We need 4,000 gripper fingers a year, two per gripper, and would like one piece to serve on both sides. Take the pivot axis as datum. The finger turns on a hardened 3.5 mm pin between walls 9.6 mm apart, with a third wall 6.2 mm behind the pivot.

It is driven by a hardened 3 mm pin, parallel to the pivot, on a line 12.5 mm toward the gripper's centre. That pin travels from 1.2 mm behind the pivot to 3.4 mm ahead of it. It sits in a 9 mm round head with a central slot 4.7 mm wide, whose floor is 4.7 mm behind the pin, and the opposite finger uses the same pin in the same slot. The finger must go in after the pin is fitted.

The drive pin pushes with 70 N, or 140 N if the other finger runs free. The customer's jaw is held by two M3 screws, 15.5 and 24 mm ahead of the pivot, and grips up to 39.5 mm out. The hall is dry; the joints are greased.

Both fingers meet on one pin, so the short arm is thinned to a 2 mm fork set 0.1 mm off the middle plane. Turn the finger over and its fork lies beside the first: 4.2 mm in a 4.7 mm slot. The full width stops 6 mm from the pivot, clear of the round head, which begins at 8 mm.

The fork is open-ended, so it slides over the fitted pin. Its 3.04 mm slot ends in a 3.4 mm relief hole where the grinding wheel runs out, 0.7 mm short of the pin's track.

Seventy newtons on a 2 mm line gives about 930 MPa of contact pressure, so I mill the finger from C45, harden it and grind the slot, sides and 3.53 mm pivot bore. At 140 N the prong beside the relief hole sees about 440 MPa. Countersinks at the pivot bore hold grease. The M3 threads run through the 6.1 mm thickness, so jaws can go on either face. Blackening suits the dry hall.

The model, in OpenSCAD:

```openscad
// Finger.

$fn = 96;
eps = 0.01;

M3 = [3, 0.5, 2.5];
SLOT_W = 9.6;
BREAK = 0.2;  // edge break
LEAD = 0.3;  // lead-in chamfer
SIDE_PLAY = 0.06;
FINGER_W = SLOT_W - SIDE_PLAY;
FINGER_L = 27.5;
FINGER_OUT = 3.5;
FINGER_IN = 2.6;
TIP_R = 0.6;
HEEL_R = 3.5;
HEEL_X = 4.4;
JAW_FIRST = 3.5;
JAW_PITCH = 8.5;
JAW_CSK = 4.1;
JAW_X = [JAW_FIRST - FINGER_L, JAW_FIRST + JAW_PITCH - FINGER_L];
CROTCH_R = 3.2;
WAIST_Z = 5;
WAIST_R = 6;
ARM_L = 14.5;
ARM_W = 6.2;
ARM_TIP_R = 0.8;
HUB_L = 6;  // the arm keeps the finger's full width this far
ROOT_R = 0.5;
FORK_T = 2;
FORK_Y = 0.1;  // the fork lies beside the middle plane, so that two overlap
FORK_W = 3.04;
FORK_MOUTH_R = 0.5;
FORK_END = 11;  // the slot ends in a hole, 0.7 short of the pin's track, where the grinding wheel runs out
FORK_RELIEF = 3.4;
PIVOT_BORE = 3.53;  // ground; the hardened finger runs straight on its pin

// The finger's outline in x and z, clockwise from the tip: x, z, corner radius
arm = ARM_W / 2;
finger_corners = [
    [-FINGER_L, FINGER_OUT, TIP_R],
    [HEEL_X, FINGER_OUT, HEEL_R],
    [arm, -WAIST_Z, WAIST_R],
    [arm, -ARM_L, ARM_TIP_R],
    [-arm, -ARM_L, ARM_TIP_R],
    [-arm, -FINGER_IN, CROTCH_R],
    [-FINGER_L, -FINGER_IN, TIP_R]
];

function xy(p) = [p[0], p[1]];
function unit(v) = v / norm(v);

// Arc that rounds corner c between its neighbours p and n, moved into the material by inset
function corner_arc(p, c, n, r, inset, steps = 24) =
    let (
        u = unit(p - c),
        v = unit(n - c),
        half = acos(u * v) / 2,
        centre = c + unit(u + v) * r / sin(half),
        side = sign(cross(c - p, n - c)),  // -1 at outer corners, 1 at inner ones
        start = atan2(-u[1], -u[0]) - side * 90,
        sweep = side * (180 - 2 * half)
    )
    [for (i = [0 : steps])
        let (a = start + sweep * i / steps)
        centre + (r + side * inset) * [cos(a), sin(a)]];

function outline(corners, inset) =
    let (n = len(corners))
    [for (i = [0 : n - 1])
        each corner_arc(xy(corners[(i + n - 1) % n]), xy(corners[i]),
                        xy(corners[(i + 1) % n]), corners[i][2], inset)];

// Plate with the rounded outline, centred on z = 0, both rims chamfered
module chamfered_plate(corners, width, chamfer) {
    levels = [
        [-width / 2, chamfer],
        [-width / 2 + chamfer, 0],
        [width / 2 - chamfer, 0],
        [width / 2, chamfer]
    ];
    n = len(outline(corners, 0));
    polyhedron(
        points = [for (l = levels) for (p = outline(corners, l[1])) [p[0], p[1], l[0]]],
        faces = [
            [for (i = [n - 1 : -1 : 0]) i],
            for (k = [0 : 2]) for (i = [0 : n - 1])
                [k * n + i, k * n + (i + 1) % n, (k + 1) * n + (i + 1) % n],
            for (k = [0 : 2]) for (i = [0 : n - 1])
                [k * n + i, (k + 1) * n + (i + 1) % n, (k + 1) * n + i],
            [for (i = [0 : n - 1]) 3 * n + i]
        ],
        convexity = 4
    );
}

module rounded_square(size, r) {
    offset(r = r) offset(delta = -r) square(size);
}

// Through hole along z with a 90 degree countersink at both ends
module countersunk_hole(r, csk_r, low, high) {
    sink = csk_r - r;
    rotate_extrude()
        polygon([
            [0, low - eps], [csk_r + eps, low - eps], [r, low + sink],
            [r, high - sink], [csk_r + eps, high + eps], [0, high + eps]
        ]);
}

module fork_slot() {
    translate([-FORK_W / 2, -FORK_END - ARM_L]) square([FORK_W, ARM_L]);
    translate([0, -FORK_END]) circle(d = FORK_RELIEF);
    // Rounded mouth
    mouth = FORK_W / 2 + FORK_MOUTH_R;
    difference() {
        translate([-mouth, -ARM_L - eps]) square([2 * mouth, FORK_MOUTH_R + eps]);
        for (x = [-mouth, mouth])
            translate([x, -ARM_L + FORK_MOUTH_R]) circle(FORK_MOUTH_R);
    }
}

difference() {
    rotate([90, 0, 0]) chamfered_plate(finger_corners, FINGER_W, BREAK);

    // The arm is thinned from both sides to a fork
    rotate([90, 0, 90])
        linear_extrude(2 * FINGER_L, center = true)
            for (y = [FORK_Y + FORK_T, FORK_Y - FINGER_W])
                translate([y, -HUB_L - ARM_L]) rounded_square([FINGER_W, ARM_L], ROOT_R);

    // Slot for the drive pin, with a rounded mouth
    rotate([90, 0, 0])
        linear_extrude(2 * FINGER_W, center = true) fork_slot();

    // Pivot bore; its countersinks hold grease
    rotate([90, 0, 0])
        countersunk_hole(PIVOT_BORE / 2, PIVOT_BORE / 2 + LEAD, -FINGER_W / 2, FINGER_W / 2);

    // Jaw threads, countersunk from both faces
    for (x = JAW_X)
        translate([x, 0, 0])
            countersunk_hole(M3[0] / 2, JAW_CSK / 2, -FINGER_IN, FINGER_OUT);
}
```
